On top of a servo motor's frame, this box carries the power receptacle and houses its four leads, with enough slack to lift the receptacle for soldering. The datum is the point on the frame's flat top below the receptacle's axis: the flat is about 44.5 mm wide between two grooves and ends 32 mm to the rear, with an opening for the leads, 20 wide, from 9 to 27 mm behind, a pin hole 15 ahead and 11 to one side, an earth screw 11 to the other side, and four M3 threads at ±13.5 across and ±9.5 along. The receptacle has a 41.3 mm square flange, M3 screws 31.75 mm apart and a 30 mm body that reaches, with its solder cups, 11 mm below the flange; it rises 21.7 mm above the underside of its flange, which may sit up to 24.3 mm above the frame to keep the motor 146 mm high, joints must keep out water jets (IP65) at 96 °C, and 10,000 boxes are needed a year.

A thin-walled box with a flange and screw columns is a die casting; I use A380 and mill only the two sealing faces. The walls lean by 2.8° outside and 2° inside, so they are about 2 mm thick at the top and 4 mm at the foot.

The foot is 45 by 56.5 mm and reaches 30.5 mm to the rear, so that a 3 mm gasket passes behind the lead opening and still lies on the frame. Inside its rim the foot stands 0.8 mm lower and seats metal on metal. That sets the squeeze of a 1 mm gasket however hard the screws are pulled. The gasket's outer edge just overhangs the grooves.

The foot's screws are inside the box and need no seals of their own. Four solid corners take the receptacle's screws in blind threads 7.5 mm deep. The box is 23.5 mm high, which leaves room under the solder cups for the leads to loop. With a gasket squeezed to 0.8 mm on top, the receptacle's flange sits 24.3 mm above the frame, with no height to spare. A cross-shaped window in the floor passes the leads and clears the earth screw.

CAD program (CadQuery, mm):

```python
"""Connector box.

The origin is on the receptacle's axis, 0.8 above the frame's flat top: the foot seats at z = -0.8. Y points to the rear, Z up.
"""

import math
import cadquery as cq

TAP_DRILL = {3: 2.5, 4: 3.3, 5: 4.2, 8: 6.8}
CLEARANCE = {3: 3.4, 4: 4.5, 5: 5.3}
STOCK = 0.5
DRAFT = 2
GASKET_GAP = 0.8
BOX_W = 43.6
BOX_H = 22.7
BOX_DRAFT = 2.8
BOX_R = 1.8
BOX_EDGE = 1.4
BASE_W, BASE_T, BASE_FRONT = 45, 2.2, 26
BASE_REAR = 30.5
BOX_ROOM = 37
COLUMN_R = 3
REBATE_W = 3.5
BOX_SCREWS = [(x, y) for y in (9.5, -9.5) for x in (13.5, -13.5)]
LEAD_WINDOW, EARTH_WINDOW = (17, 34), (33, 9.4)
POWER_SCREWS = 31.75
COLUMN_TAP = 7.5
COLUMN_DRILL = 8.5


def lean(height, angle=DRAFT):
    """How far a drafted wall moves over its height."""
    return height * math.tan(math.radians(angle))


def outline(corners, z=0):
    """A polygon with its corners rounded, lying at height z."""
    wire = cq.Wire.makePolygon([(x, y, z) for x, y, _ in corners], close=True)
    for radius in sorted({r for _, _, r in corners if r}):
        spots = [(x, y, z) for x, y, r in corners if r == radius]
        wire = wire.fillet2D(radius, [v for v in wire.Vertices() if any(math.dist(v.toTuple(), spot) < 1e-4 for spot in spots)])
    return wire


def four_ways(quarter):
    """A whole outline from its first quadrant, listed anticlockwise."""
    half = quarter + [(-x, y, r) for x, y, r in reversed(quarter)]
    return half + [(-x, -y, r) for x, y, r in half]


def cross_pocket(quarter, z, depth, angle=DRAFT):
    """A cross-shaped pocket down from height z, its walls drafted inward."""
    inset = lean(depth, angle)
    # the outer corners tighten towards the floor, the inner one opens out
    floor = [(x - inset, y - inset, r + turn * inset) for (x, y, r), turn in zip(quarter, (-1, 1, -1))]
    wires = [outline(four_ways(quarter), z), outline(four_ways(floor), z - depth)]
    return cq.Workplane(obj=cq.Solid.makeLoft(wires, True))


def tapped_hole(size, thread, drilled):
    """A blind tapped hole down from z = 0, ending in the point of a 140 degree drill."""
    core = TAP_DRILL[size]
    profile = [(0, 0), (size, 0), (size, -thread), (core, -thread), (core, -drilled), (0, -drilled - lean(core / 2, 20))]
    return (
        cq.Workplane("XZ")
        .polyline([(d / 2, z) for d, z in profile])
        .close()
        .revolve(360, (0, 0, 0), (0, 1, 0))
    )


def base_outline(z, inset=0):
    return (
        cq.Workplane("XY", origin=(0, (BASE_REAR - BASE_FRONT) / 2, z))
        .sketch()
        .rect(BASE_W - 2 * inset, BASE_FRONT + BASE_REAR - 2 * inset)
        .vertices()
        .fillet(1.5)
        .finalize()
    )


WINDOW = [(EARTH_WINDOW[0] / 2, EARTH_WINDOW[1] / 2, 2), (LEAD_WINDOW[0] / 2, EARTH_WINDOW[1] / 2, 1.5), (LEAD_WINDOW[0] / 2, LEAD_WINDOW[1] / 2, 1)]


def cast_connector_box():
    column, top, bottom = POWER_SCREWS / 2 - COLUMN_R, BOX_H + STOCK, -GASKET_GAP - STOCK
    room = [(BOX_ROOM / 2, column, 1.5), (column, column, COLUMN_R), (column, BOX_ROOM / 2, 1.5)]
    walls = (
        cq.Workplane("XY", origin=(0, 0, BASE_T))
        .rect(BOX_W, BOX_W)
        .extrude(top - BASE_T, taper=BOX_DRAFT)
        .edges("not(<Z or >Z)")
        .fillet(BOX_R)
        .faces(">Z")
        .edges()
        .fillet(BOX_EDGE)
    )
    reach = BOX_W / 2 + 0.2
    casting = (
        base_outline(bottom)
        .extrude(BASE_T - bottom, taper=DRAFT)
        .union(walls)
        .edges(cq.selectors.BoxSelector((-reach, -reach, BASE_T - 0.1), (reach, reach, BASE_T + 0.1), boundingbox=True))
        .fillet(0.55)
    )
    # the room between four screw columns, and the window for leads and earth lug
    return (
        casting
        .cut(cross_pocket(room, top, top - BASE_T))
        .cut(cross_pocket(WINDOW, BASE_T, BASE_T - bottom, 3))
    )


# the casting's stock is machined off the foot and the top
machined = cq.Workplane("XY", origin=(0, 0, -GASKET_GAP)).box(100, 100, BOX_H + GASKET_GAP, centered=(True, True, False))
box = cast_connector_box().intersect(machined)

# the foot seats on the frame, and a rebate round it sets the gasket's squeeze
rebate = base_outline(0, -1).extrude(-GASKET_GAP).cut(base_outline(0, REBATE_W).extrude(-GASKET_GAP))
box = box.cut(rebate)

screw_holes = (
    cq.Workplane("XY", origin=(0, 0, BASE_T))
    .pushPoints(BOX_SCREWS)
    .circle(CLEARANCE[3] / 2)
    .extrude(-(BASE_T + GASKET_GAP))
)
box = box.cut(screw_holes)

column_hole = tapped_hole(3, COLUMN_TAP, COLUMN_DRILL).val()
column_holes = (
    cq.Workplane("XY", origin=(0, 0, BOX_H))
    .rarray(POWER_SCREWS, POWER_SCREWS, 2, 2)
    .eachpoint(lambda loc: column_hole.moved(loc))
)
box = box.cut(column_holes)

result = box
```
